Background: an M6 thumbscrew locks a ring on a laboratory stand, and this part is what the fingers turn.

Requirements:
- It sits on the screw's diamond-knurled end, 5.5 mm in diameter and 8.5 mm long. Below the knurl the screw has a 7.5 mm collar, on which the part's inner face rests.
- Usual torque is 1 N·m, at most 1.2 N·m, by thumb and finger, sometimes with wet gloves.
- It must never turn or pull off the screw.
- When locked, its inner face is 13 mm from the boss that the screw runs in. Fingers need to get behind the rim.
- It is wiped with water and 70% ethanol, at 5 to 60 °C.
- 60,000 a year.

Moulding the knob directly on the knurl locks it without glue or a set screw. At 1.2 N·m the shear on the 5.5 × 8.5 mm knurl is about 3 MPa, little for ABS. ABS also shrinks less than PP, so it squeezes the steel less. Ethanol may still craze it there, which has to be tested.

The rim is 23 mm across, so 1 N·m takes about 43 N from thumb and from finger. Thirty shallow flutes stop them slipping. A 13 mm hub, 3.5 mm high, holds the rim off the screw's collar and leaves room for fingertips behind it.

A solid disc would sink and take long to cool. A ring groove in the outer face leaves a web 2.2 mm thick and walls of about the same round the knurl and at the rim. The plastic closes over the screw's end by 2.5 mm. Slight tapers let the knob leave the mould.

CAD program (OpenSCAD, mm):

```openscad
// Round knob.

$fn = 96;

knurl_d = 5.5;
round_depth = 8.5;
round_d = 23;
round_t = 7.5;
round_hub_d = 13;
round_hub_h = 3.5;
round_wall = 2.2;
flutes = 30;
flute_d = 1.4;
fillet_r = 0.8;
eps = 0.01;

top = round_hub_h + round_t;
r = round_d / 2;
hub = round_hub_d / 2;
floor = round_hub_h + round_wall;
boss = knurl_d / 2 + round_wall;

// What a knob is moulded over, up from the knob's face.
module knurled_end(depth) {
    translate([0, 0, -eps])
        cylinder(d = knurl_d, h = depth + eps);
}

// Rounds every corner, outer ones first, then inner ones.
module fillet(radius) {
    offset(r = -radius) offset(delta = radius)
        offset(r = radius) offset(delta = -radius)
            children();
}

module profile() {
    intersection() {
        // the groove in the outer face keeps the walls even
        fillet(fillet_r, $fn = 32)
            polygon([
                [-hub, 0],  // past the axis, so that the middle stays flat
                [hub - 0.2, 0],
                [hub, round_hub_h],
                [r, round_hub_h],
                [r - 0.2, top],
                [r - round_wall - 0.4, top],
                [r - round_wall - 0.6, floor],
                [boss + 0.4, floor],
                [boss + 0.2, top],
                [-hub, top]
            ]);
        translate([0, -1])
            square([r + 1, top + 2]);
    }
}

difference() {
    rotate_extrude()
        profile();

    for (i = [0 : flutes - 1])
        rotate([0, 0, i * 360 / flutes])
            translate([r + 0.2, 0, round_hub_h - 0.1])
                cylinder(r1 = flute_d / 2, r2 = flute_d / 2 + 0.2, h = round_t + 0.2, $fn = 32);

    knurled_end(round_depth);
}
```
